Upper half of a toy car's rear gearbox, which swings with the axle. Datum: the axle's middle; x left, y rear, z up, in mm. The joint with the lower half is at z 0.

- Lower half: 62 wide; 2.6 x 8 screws at (±34, ±11). Its round bosses rise past the joint: 10 across on the axle, up to 7 on the gear pin, 13 at the motor's face.
- Motor: can 24.2 x 18.3 x 30.8 along x, axis y −34.8, from x 9 to −21.8. It needs air and a stop behind. Behind the can, a boss 8 across, two terminals and a capacitor reach to x −26.7.
- Gears: radius 14.5 at y −18, x 12 to 16; radius 15.4 at y 0, x 17 to 23.
- Gear pin: its bore opens at x 31, y −18.
- Motor leads: plug 7.2 x 4.7.
- Strut eyes: 6 mm bore, 8 long, along x at (±36.6, −38, 5.5); 92 N down each. A 2.6 x 8 screw with a 7 mm washer keeps each eye on.
- Dry rooms; one a year.

While the car stands, the struts push the lid down on the lower half, so the four screws only keep it shut. When the car is lifted, the axle hangs on the struts and pulls the lid up. Gearbox and wheels weigh about 2.3 N, 48 mm behind the pivot, and the struts' eyes are 20 mm behind it: 2.3 N x 48 mm / 20 mm = 5.5 N, which the screws hold easily. They clamp ears 2.5 mm thick.

The shell has 1.8 mm walls and follows the motor and the axle gear closely. Inside, it clears the lower half's bosses by 0.3 mm, so it never disturbs the gear centres. A tab on each side reaches 2.5 mm below the joint. The two tabs guide the lid on, 0.3 mm clear of the lower half's sides, and the left one shuts in the gear pin. The screws locate the lid, to 0.15 mm each way in their 2.9 mm holes.

Each strut turns on a 5.8 mm spigot: 92 N x 4.3 mm / 19 mm³ = 21 MPa. Behind the spigots the wall is thickened to 4.2 mm.

Over the motor are five slots, 2 x 14 mm, for air, and a 5.6 x 8 mm opening for the plug. A wall 0.3 mm behind the can is there to stop the motor, but the capacitor touches first: the thickened wall's inner face is at x −26.8, only 0.1 mm behind it. That wall must be 3.7 mm thick instead of 4.2. Its face is then at x −27.3, which leaves the capacitor 0.6 mm, or 0.3 mm with the motor on its stop, and the wall is still twice as thick as the shell. The leads are tied to a capped post, so their pull doesn't reach the terminals.

With one lid to make, PA12 powder printing forms all this without tooling.

CAD program (build123d, mm):

```python
"""Gearbox lid."""

from functools import cache
from math import asin, cos, sin
from build123d import *

SIDES = (1, -1)  # left, right
X, Y, Z = Vector(1, 0, 0), Vector(0, 1, 0), Vector(0, 0, 1)
ADD, CUT, KEEP = Mode.ADD, Mode.SUBTRACT, Mode.INTERSECT
STANDING = (Align.CENTER, Align.CENTER, Align.MIN)
WALL = 1.8
GAP = 0.3  # running play between printed faces
BOSS_D, PILOT_D, CLEAR_D = 6, 2.1, 2.9  # for 2.6 mm tapping screws
EAR = 2.5  # what a 2.6 x 8 screw clamps
TIE_POST_D = 3.4
TIE_Z = 4
TYRE_D = 86
AXLE_Z = TYRE_D / 2
REAR_Y = 94
WHEEL_X = 70
HUB_IN = -1
MODULE = 0.6
MOTOR_TEETH, LAY_TEETH, PINION_TEETH, AXLE_TEETH = 9, 47, 10, 50  # 1.64 m/s unloaded; at full lock the robot would tip at 1.75
FIRST_CENTRES = MODULE * (MOTOR_TEETH + LAY_TEETH) / 2
SECOND_CENTRES = MODULE * (PINION_TEETH + AXLE_TEETH) / 2
LAY_L = 12.2
LAY_PIN_ROOM = 24.5
GEAR_START = 2.3  # pinion and compound gear start this far from the motor's face
MOTOR_280 = (24.2, 18.3, 30.8, 6, 3.5, 8, 2, 10, 8, 1.75)
MOTOR_SEAT_D, MOTOR_SEAT_L = 8.05, 2  # the motor's seat, in the lower half
EYE_D = 9.4
EYE_L = 8
SPIGOT_D = 5.8
REAR_EYE = Vector(36.6, 56, 48.5)
KNUCKLE_FACE = WHEEL_X + HUB_IN - GAP
CASE_X = 31
DRIVE_MOTOR_X = 9
LAY_Y, DRIVE_MOTOR_Y = -SECOND_CENTRES, -SECOND_CENTRES - FIRST_CENTRES
CASE_CIRCLES = [(DRIVE_MOTOR_Y, 14.5), (0, 19)]  # y, radius
CASE_SCREWS, CASE_PAD = [(34, -11), (34, 11)], 4.2  # the pad is the lid's wall at each strut
CASE_RIBS, CASE_VENTS = (-2, -13), (-15.5, -8.5, -5, 2, 5.5)  # x of each
LEAD_SLOT, LID_POST = (-23.5, -26), Vector(-23.5, -31.8, 14.8)  # the motor's leads leave here and are tied
AXLE_D = 4
TUBE_D = 10
BUSH_FLANGE_L = 1
TUBE_END = KNUCKLE_FACE - BUSH_FLANGE_L


def block(x, y, z, mode=ADD):
    """A block between two values on each axis."""
    with Locations((sum(x) / 2, sum(y) / 2, sum(z) / 2)):
        Box(abs(x[1] - x[0]), abs(y[1] - y[0]), abs(z[1] - z[0]), mode=mode)


def starts(at, way):
    """A plane at a point, or at each of a list of points, that faces one way."""
    return Locations(*[Plane(Vector(point), z_dir=way) for point in (at if isinstance(at, list) else [at])])


def peg(at, way, d, length, mode=ADD):
    """Round bosses or holes that start at the points and run one way."""
    with starts(at, way):
        Cylinder(d / 2, length, align=STANDING, mode=mode)


def bore(at, way, d, length, lead=0.3):
    """Holes with a lead-in at the mouth."""
    with BuildPart() as tool:
        Cylinder(d / 2, length, align=STANDING)
        Cone(d / 2 + lead, d / 2, lead, align=STANDING)
    with starts(at, way):
        add(tool.part, mode=CUT)


def outline(plane, points, radius=0):
    """A closed outline on a plane, with rounded corners."""
    with BuildSketch(plane) as sketch:
        corners = points if sum(a[0] * b[1] - a[1] * b[0] for a, b in zip(points, [*points[1:], points[0]])) > 0 else points[::-1]
        Polygon(*corners, align=None)
        if radius:
            fillet(sketch.vertices(), radius)
    return sketch.sketch


def across(y):
    """The plane at y whose coordinates are x and z; it faces the nose."""
    return Plane.XZ.offset(-y)


def both(points):
    """Points on the left and their mirror images on the right."""
    return [(side * p[0], *p[1:]) for p in points for side in SIDES]


def can_outline(plane, motor, play=0.0):
    """A motor's can, round with two flats."""
    with BuildSketch(plane) as can:
        Circle(motor[0] / 2 + play)
        Rectangle(2 * motor[0], motor[1] + 2 * play, mode=KEEP)
    return can.sketch


def spigot(eye, way):
    """The shoulder and hollow spigot that a strut's eye turns on; way points to its screw."""
    start = eye - way * (EYE_L / 2 + GAP)
    peg(start, -way, EYE_D - 1, 2)
    peg(start, way, SPIGOT_D, EYE_L + 2 * GAP)
    bore(start + way * (EYE_L + 2 * GAP), -way, PILOT_D, EYE_L + GAP)


def tie_post(foot, away):
    """A post that two leads are tied to; its cap leans away from them and keeps the tie on."""
    peg(foot - Z, Z, TIE_POST_D, TIE_Z + 4)
    peg(foot + Z * (TIE_Z + 2.5) + away * 0.6, Z, TIE_POST_D + 1.4, 1.5)


def case_outline(depth):
    """The gearbox from the side: two circles and their tangents."""
    (y0, r0), (y1, r1) = [(y, r - depth) for y, r in CASE_CIRCLES]
    lean = asin((r1 - r0) / (y1 - y0))
    with BuildSketch(Plane.YZ) as side_view:
        for y, r in ((y0, r0), (y1, r1)):
            with Locations((y, 0)):
                Circle(r)
        Polygon(*[(y - r * sin(lean), side * r * cos(lean)) for y, r, side in ((y0, r0, -1), (y1, r1, -1), (y1, r1, 1), (y0, r0, 1))], align=None)
    return side_view.sketch


@cache
def gearbox_form():
    """Both halves of the shell as one, with the bulkhead and the motor's cradle."""
    with BuildPart() as case:
        extrude(case_outline(0), CASE_X, both=True)
        with BuildPart(mode=CUT):
            extrude(case_outline(WALL), CASE_X - WALL, both=True)
            block((DRIVE_MOTOR_X, DRIVE_MOTOR_X + MOTOR_SEAT_L), (-60, 20), (-20, 20), CUT)
            for x in CASE_RIBS:
                block((x, x + WALL), (-60, LAY_Y), (-20, 20), CUT)
        peg((DRIVE_MOTOR_X, 0, 0), X, AXLE_D + 1.4, MOTOR_SEAT_L, CUT)
        extrude(drive_can(), MOTOR_280[2], mode=CUT)
    return case.part


def drive_can():
    return can_outline(Plane((DRIVE_MOTOR_X, DRIVE_MOTOR_Y, 0), x_dir=Y, z_dir=-X), MOTOR_280, GAP)


def gear_bosses(play=0.0, mode=ADD):
    """Axle tubes and the bosses for gear pin and motor. They stand whole on the base, so that one jig sets the gears' centres."""
    gear_end, seat_end = DRIVE_MOTOR_X + GEAR_START + LAY_L + GAP, DRIVE_MOTOR_X + MOTOR_SEAT_L
    for side in SIDES:
        peg((side * (CASE_X - WALL), 0, 0), side * X, TUBE_D + 2 * play, TUBE_END - CASE_X + WALL, mode)
    peg((gear_end, LAY_Y, 0), X, 6 + 2 * play, CASE_X - gear_end, mode)
    peg((seat_end, LAY_Y, 0), -X, 7 + 2 * play, seat_end - CASE_X + LAY_PIN_ROOM + 2, mode)
    peg((DRIVE_MOTOR_X, DRIVE_MOTOR_Y, 0), X, MOTOR_SEAT_D + 5 + 2 * play, MOTOR_SEAT_L, mode)


def case_ears(height):
    """Ears for the four screws, from the joint upward or downward."""
    with BuildSketch() as ears:
        for x, y in both(CASE_SCREWS):
            with Locations((x, y)):
                Circle(BOSS_D / 2 + 0.3)
                Rectangle(abs(x) - CASE_X + 1, BOSS_D + 0.6, align=(Align.MAX if x > 0 else Align.MIN, Align.CENTER))
    extrude(ears.sketch, height)


motor_back = DRIVE_MOTOR_X - MOTOR_280[2] - GAP
with BuildPart() as lid:
    add(gearbox_form())
    with BuildPart():  # pads behind the struts' spigots, and the motor's back stop
        for side in SIDES:
            block((side * (CASE_X - CASE_PAD), side * CASE_X), (-60, LAY_Y - 6), (0, 20))
        block((motor_back - WALL, motor_back), (DRIVE_MOTOR_Y - 4, DRIVE_MOTOR_Y + 2), (5, 20))
        extrude(case_outline(1), CASE_X, both=True, mode=KEEP)
    split(bisect_by=Plane.XY, keep=Keep.TOP)
    gear_bosses(GAP, CUT)
    for side in SIDES:
        spigot(Vector(side * REAR_EYE.X, REAR_EYE.Y - REAR_Y, REAR_EYE.Z - AXLE_Z), side * X)
        tab = [(CASE_X - 1, 3.6), (CASE_X + GAP, 3.6), (CASE_X + GAP, -2.5), (CASE_X + GAP + WALL, -2.5), (CASE_X + GAP + WALL, 6), (CASE_X - 1, 6)]
        extrude(outline(across(LAY_Y), [(side * x, z) for x, z in tab]), 2.5, both=True)  # guides the lid on; the left one shuts the gear pin in
    case_ears(EAR)
    peg([(x, y, 0) for x, y in both(CASE_SCREWS)], Z, CLEAR_D, EAR, CUT)
    with BuildSketch(Plane.XY.offset(10)):
        with Locations(*[(x, DRIVE_MOTOR_Y) for x in CASE_VENTS]):  # vents over the motor
            SlotOverall(14, 2, rotation=90)
        with Locations(LEAD_SLOT):  # the motor's plug passes through
            RectangleRounded(5.6, 8, 1)
    extrude(amount=10, mode=CUT)
    tie_post(LID_POST, -Y)

result = lid.part
```
